A thin steel pan needs a stiff frame that passes its load to the weigh cell. Datum: the pan's axis, z = 0 on the chamber's deck.

- Pan: 138.8 mm square inside, inner corner radius 3.4 mm, inner edge radius 1.2 mm, underside at z = 9.4.
- Load pin: tapers 3° a side, from 7.96 mm across at z = -7 to 6.44 mm at z = 7.5. A 2 x 12 mm cross pin at z = -4 sets the angle. The frame must fit in any of four positions and lift off by hand.
- Collar round the pin: 18 mm bore, 22 mm outside, top at z = 4. Keep drips out of it without touching.
- Below it, a 16 mm hole at z = -5 and the load arm at z = -9.
- Floor plate: top at z = 0.8, with a hook from x = -10 to 10, y = 45 to 60, up to z = 7.

Load is 6.1 N. Under a 50 N palm the pin sinks; after 1.5 mm the floor plate must take over. 3,000 a year.

I cast the frame in aluminium A380: ribs, hub and bumpers come out in one shot, and the frame stays light on the cell. Only the cone is turned afterwards, because it decides how the pan sits. The rest is painted, except the whole top face, which is masked: paint under the steel pan would cut it off from earth. Charged to 100 V, the pan would be drawn to the floor plate, 8.6 mm below, through some 15,000 mm² of open fields with about 9 µN, which reads as 1 mg. On bare metal it is earthed through the cone and the load pin.

Four diagonal spokes about 5 mm wide join a 138.2 mm square rim to the hub. The fields between them are open on all four sides, so the hook finds room whichever way the frame is put on. Two crossed slots with lead-ins take the cross pin, with 0.7 mm left above it, so the cone carries the load.

A bumper under each corner ends 1.5 mm above the floor plate. With 50 N on the middle of one side, the rim bends like a beam of 130 mm: 50 × 130 / 4 / 14.8 mm³ = 110 MPa, under the alloy's 160.

A square hood, 32 mm outside, roofs the collar, so drips fall beside it. The top edge is bevelled to clear the pan's inner radius.

CAD program (CadQuery, mm):

```python
"""Pan support. Here z = 0 is the frame's top, 9.4 mm above the deck.

The top face and the cone stay free of paint, to earth the pan.

Names ending in _Z are heights above the bench, except CROSS_Z, which like PIN_CONE counts from the load arm's top.
"""

from math import radians, tan
import cadquery as cq

CAST_R = 0.6  # floor corners of die castings

DECK_Z = 78
CELL_Z = 16
CELL_H = 48
ARM_T = 5
ARM_Z = CELL_Z + CELL_H
PIN_Z = ARM_Z + ARM_T
PIN_D = 8
PIN_PLAY = 0.04
PIN_CONE = (2, 16.5)
PIN_TAPER = 3
CROSS_Z = 5
PAN_Z = 88
PAN_T = 0.6
PAN_R = 4
SUPPORT_W = 138.2
SUPPORT_H = 5.4
HOOD_D = 30
PLATE_T = 0.8


def pad(width, z, height, draft, r):
    """A square pad with rounded corners, narrowing upward from z."""
    section = cq.Sketch().rect(width, width).vertices().fillet(r)
    return cq.Workplane("XY", origin=(0, 0, z)).placeSketch(section).extrude(height, taper=draft)


def post(d, z0, z1, draft):
    """A round boss or hole, d across at z1 and widening toward z0."""
    length = abs(z1 - z0)
    return cq.Solid.makeCone(
        d / 2 + length * tan(radians(draft)), d / 2, length, cq.Vector(0, 0, z0), cq.Vector(0, 0, z1 - z0)
    )


def cone_radius(z):
    return (PIN_D - PIN_PLAY) / 2 - (z - PIN_CONE[0]) * tan(radians(PIN_TAPER))


SUPPORT_Z, SPOKE, BUMPER_GAP = PAN_Z - PAN_T, 3.5, 1.5


def support_opening():
    half, hood = SUPPORT_W / 2 - 3.2, HOOD_D / 2 + 1
    points = [(hood, SPOKE - hood), (half, SPOKE - half), (half, half - SPOKE), (hood, hood - SPOKE)]
    section = cq.Sketch().polygon([*points, points[0]]).vertices().fillet(2)
    return cq.Workplane("XY", origin=(0, 0, -SUPPORT_H)).placeSketch(section).extrude(SUPPORT_H, taper=4.5)


HUB_END = PIN_Z + CROSS_Z - 2 - SUPPORT_Z

half = SUPPORT_W / 2
support = pad(SUPPORT_W, 1.2, SUPPORT_H - 1.2, 3, PAN_R - 0.5).mirror("XY")
support = support.union(pad(SUPPORT_W, -1.2, 1.2, 40, PAN_R - 0.5))

opening = support_opening()
for angle in (0, 90, 180, 270):
    support = support.cut(opening.rotate((0, 0, 0), (0, 0, 1), angle))

support = support.cut(pad(HOOD_D - 4, -SUPPORT_H, SUPPORT_H - 2.5, 5, 2))  # hood over the housing's collar
support = support.union(cq.Workplane(obj=post(12.6, -2.5, HUB_END, 1.6)))

# overload bumpers
bumper = post(3, -SUPPORT_H, DECK_Z + PLATE_T + BUMPER_GAP - SUPPORT_Z, 5)
for x in (half - 4, 4 - half):
    for y in (half - 4, 4 - half):
        support = support.union(cq.Workplane(obj=bumper.translate(cq.Vector(x, y, 0))))

# corners of the hood's floor, around the wall and the hub
support = support.edges(
    cq.selectors.BoxSelector((-14, -14, -2.6), (14, 14, -2.4), boundingbox=True)
).fillet(CAST_R)

support = support.cut(cq.Workplane(obj=post(2 * cone_radius(SUPPORT_Z - PIN_Z), HUB_END, 0, PIN_TAPER)))

# two slots with lead-ins take the cross pin, whichever way the support is put on
slot = [(2.3, HUB_END), (1.2, HUB_END + 1.3), (1.05, HUB_END + 3.7)]
slot += [(-x, z) for x, z in reversed(slot)]
for plane in ("YZ", "XZ"):
    support = support.cut(cq.Workplane(plane).polyline(slot).close().extrude(8, both=True))

result = support
```
